Design the piece that carries and seals the 5.98 mm rod at the front of a 12 mm air cylinder. Depths count from the body's front face. The guide sits in a 13 mm seat between a circlip, whose rear face is at 2.2 mm, and a 45 degree shoulder that starts at 5.27 mm and leads into a 12.6 mm relief. Air enters that relief through a 1.2 mm hole centred at 6.5 mm. The guide holds a U-cup of 6 x 9 x 2 mm, an O-ring of 11 x 1 mm and, with its back at 7.1 mm, a soft stop ring that has a lip 7.4 mm in bore and 0.6 mm thick, then opens to 8.2 mm; its face is at 8.5 mm. The piston hits that ring with 480 N, and the rod adds about 9 N sideways. It is greased once, and 5,000 are needed a year.

The side load is small, so the guide is its own bearing: 6061-T6, with bore and outside turned in one setting, then hard anodised. The bore is reamed to 6.03 mm, and the coat closes it by 0.025 mm. The U-cup's groove starts 2 mm in, leaving a front land that takes the 9 N at 0.8 MPa.

The flange is 12.93 mm across and 3.4 mm long, and its 0.3 mm chamfer rests on the shoulder. It ends at 5.6 mm, clear of the air hole's edge at 5.9 mm. From there an 11 mm nose leaves a 0.8 mm gap all round for the air. The O-ring groove, 11.4 mm at its floor and 1.3 mm wide, squeezes the cord by 20%.

At the back a 7.4 mm neck with an 8 mm collar holds the stop ring's lip. The collar ends at 8.0 mm, so the ring can give 0.5 mm before metal meets.

The part in build123d (millimetres):

```python
"""Rod guide: z runs rearward from its front face, which lies 2.2 mm behind the body's front face."""

from build123d import *

BEARING_EDGE = 0.1  # on both edges of the front face, and on the stub's collar
LEAD_IN = 0.3  # chamfers where pieces go together
SEAT_D = 13  # the body's seat for the guide
SEAT_FIT = 0.07  # play of the flange in its seat; 0.02 is left once the anodising has taken 0.025 on each of the two
GASKET_GROOVE_D = 11.4
GASKET_GROOVE_W = 1.3
CUSHION_LIP = 0.6  # lip of the cushion, the soft stop ring; it snaps into the stub's neck
STUB_NECK_D = 7.4
STUB_COLLAR_D = 8
STUB_L = 0.9
GUIDE_L = 4.9  # to the back of its cushion; the bearing runs on through the stub
GUIDE_FLANGE_L = 3.4  # its chamfer rests on the seat's conical shoulder
GUIDE_BORE = 6.03  # reamed over size by the growth of the anodising, which leaves 0.025 of play
GUIDE_NOSE_D = 11  # the air of the front port passes round it
GUIDE_GROOVE_Z = 1.3
ROD_SEAL_D = 9
ROD_SEAL_GROOVE_Z = 2  # the land ahead of it takes the rod's side load: 9 N presses it with 0.8 MPa
ROD_SEAL_GROOVE_W = 2.2
UP = (Align.CENTER, Align.CENTER, Align.MIN)


def rims(part, d, *levels):
    """The circular edges of diameter d that lie at these levels of z."""
    circles = part.edges().filter_by(GeomType.CIRCLE)
    return [e for e in circles if abs(2 * e.radius - d) < 1e-4 and any(abs(e.center().Z - z) < 1e-4 for z in levels)]


def ring_groove(floor_d, z, width):
    """The section of an outside groove that begins at z."""
    with BuildSketch(Plane.XZ) as groove, Locations((floor_d / 2, z)):
        Rectangle(SEAT_D / 2, width, align=Align.MIN)
    return groove.sketch


def cushion_stub(z):
    """Half the section of the stub that carries a cushion, from z on: a neck, and a collar with a lead-in."""
    neck, collar = STUB_NECK_D / 2, STUB_COLLAR_D / 2
    with BuildSketch(Plane.XZ) as stub, Locations((0, z)):
        Polygon((0, 0), (neck, 0), (neck, CUSHION_LIP), (collar, CUSHION_LIP), (collar, STUB_L - BEARING_EDGE), (collar - BEARING_EDGE, STUB_L), (0, STUB_L), align=None)
    return stub.sketch


flange_d = SEAT_D - SEAT_FIT
with BuildPart() as guide:
    Cylinder(flange_d / 2, GUIDE_FLANGE_L, align=UP)
    Cylinder(GUIDE_NOSE_D / 2, GUIDE_L, align=UP)
    revolve(cushion_stub(GUIDE_L), Axis.Z)
    Cylinder(GUIDE_BORE / 2, GUIDE_L + STUB_L, align=UP, mode=Mode.SUBTRACT)
    revolve(ring_groove(GASKET_GROOVE_D, GUIDE_GROOVE_Z, GASKET_GROOVE_W), Axis.Z, mode=Mode.SUBTRACT)
    with Locations((0, 0, ROD_SEAL_GROOVE_Z)):
        Cylinder(ROD_SEAL_D / 2, ROD_SEAL_GROOVE_W, align=UP, mode=Mode.SUBTRACT)
    chamfer(rims(guide, flange_d, GUIDE_FLANGE_L) + rims(guide, GUIDE_BORE, GUIDE_L + STUB_L), LEAD_IN)
    chamfer(rims(guide, flange_d, 0) + rims(guide, GUIDE_BORE, 0), BEARING_EDGE)

result = guide.part
```
